Please design the lid of a radio router that rides on top of a field robot. The aerials are inside, so radio must pass. Zero is the centre of the base plate's underside. The base is 190.4 × 144.4 × 2.5 with 9.2 mm corners and should sit inside your lid. Four 2.9 mm thread-forming screws, 9.5 long, come up through it on a 156 × 120 grid.

The circuit board covers 160 × 92 in the middle and its parts reach up to 15.5. Status lamps shine forward at height 19: two wide ones at x ±54, two small ones at x ±23. It gives off 6 W, and the assembly is tilted with its rear edge highest. Sun and vibration; the router isn't required to be watertight. Two a year.

Metal would shut in the aerials, and a mould makes no sense for two lids, so this is PA12 printed from nylon powder. That process also builds the posts and slanted vents without supports.

The shell is 196 × 150 × 27 mm with 2.5 mm walls, leaving 0.3 mm round the base. Its roof's underside is at 24.5, 9 mm over the tallest parts. Four 8 mm posts stand on the base, outside the board, with 2.3 mm pilot holes 10 deep; the screws bite 7 mm.

Thirteen slots of 8 × 2 mm lie along the rear edge of the roof, the highest place, where warm air gathers. They also let rain in, which the brief accepts. The front wall has two 6 × 5 windows and two 3.2 mm holes for the lamps. The top edge is rounded 2 mm.

The part in FreeCAD (millimetres):

```python
"""Router cover. The base plate's underside, the brief's zero, lies at z = 4.5 here (ROUTER_GAP)."""

import FreeCAD as App
import Part
from FreeCAD import Vector

PILOT = 2.3  # for a 2.9 screw that forms its thread in plastic or thin sheet
ROUTER = (196, 150, 27)
ROUTER_GAP = 4.5
ROUTER_WALL = 2.5
ROUTER_CORNER = 12
ROUTER_POSTS = (156, 120)
VENTS, VENT_PITCH = 13, 8.5


def grid(width, length):
    return [(i * width / 2, j * length / 2) for i in (-1, 1) for j in (-1, 1)]


def rounded_box(width, length, height, radius):
    box = Part.makeBox(width, length, height, Vector(-width / 2, -length / 2, ROUTER_GAP))
    middle = ROUTER_GAP + height / 2
    uprights = [e for e in box.Edges if abs(e.CenterOfMass.z - middle) < 0.01]
    return box.makeFillet(radius, uprights)


def slot(overall, width, height):
    r = width / 2
    x = overall / 2 - r
    outline = Part.Wire([
        Part.LineSegment(Vector(-x, -r, 0), Vector(x, -r, 0)).toShape(),
        Part.Arc(Vector(x, -r, 0), Vector(x + r, 0, 0), Vector(x, r, 0)).toShape(),
        Part.LineSegment(Vector(x, r, 0), Vector(-x, r, 0)).toShape(),
        Part.Arc(Vector(-x, r, 0), Vector(-x - r, 0, 0), Vector(-x, -r, 0)).toShape(),
    ])
    return Part.Face(outline).extrude(Vector(0, 0, height))


ROUTER_FLOOR = ROUTER_GAP + ROUTER_WALL

width, length, height = ROUTER
top = ROUTER_GAP + height

cover = rounded_box(width, length, height, ROUTER_CORNER)
cover = cover.makeFillet(2, [e for e in cover.Edges if e.CenterOfMass.z > top - 0.01])
cover = cover.cut(rounded_box(width - 2 * ROUTER_WALL, length - 2 * ROUTER_WALL,
                              height - ROUTER_WALL, ROUTER_CORNER - ROUTER_WALL))

foots = [Vector(x, y, ROUTER_FLOOR) for x, y in grid(*ROUTER_POSTS)]
cover = cover.fuse([Part.makeCylinder(4, height - ROUTER_WALL - 1, p) for p in foots]).removeSplitter()
cuts = [Part.makeCylinder(PILOT / 2, 10, p) for p in foots]

vent = slot(8, 2, ROUTER_WALL)
vent.Placement = App.Placement(Vector(0, length / 2 - 11, top - ROUTER_WALL),
                               App.Rotation(Vector(0, 0, 1), 45))
for i in range(VENTS):
    cuts.append(vent.translated(Vector((i - (VENTS - 1) / 2) * VENT_PITCH, 0, 0)))

# windows of the status lamps
lamp_z = top - 8
for side in (-1, 1):
    cuts.append(Part.makeBox(6, ROUTER_WALL, 5,
                             Vector(side * 108 / 2 - 6 / 2, -length / 2, lamp_z - 5 / 2)))
    cuts.append(Part.makeCylinder(1.6, ROUTER_WALL,
                                  Vector(side * 46 / 2, -length / 2, lamp_z), Vector(0, 1, 0)))

result = cover.cut(cuts)
Part.show(result)
```
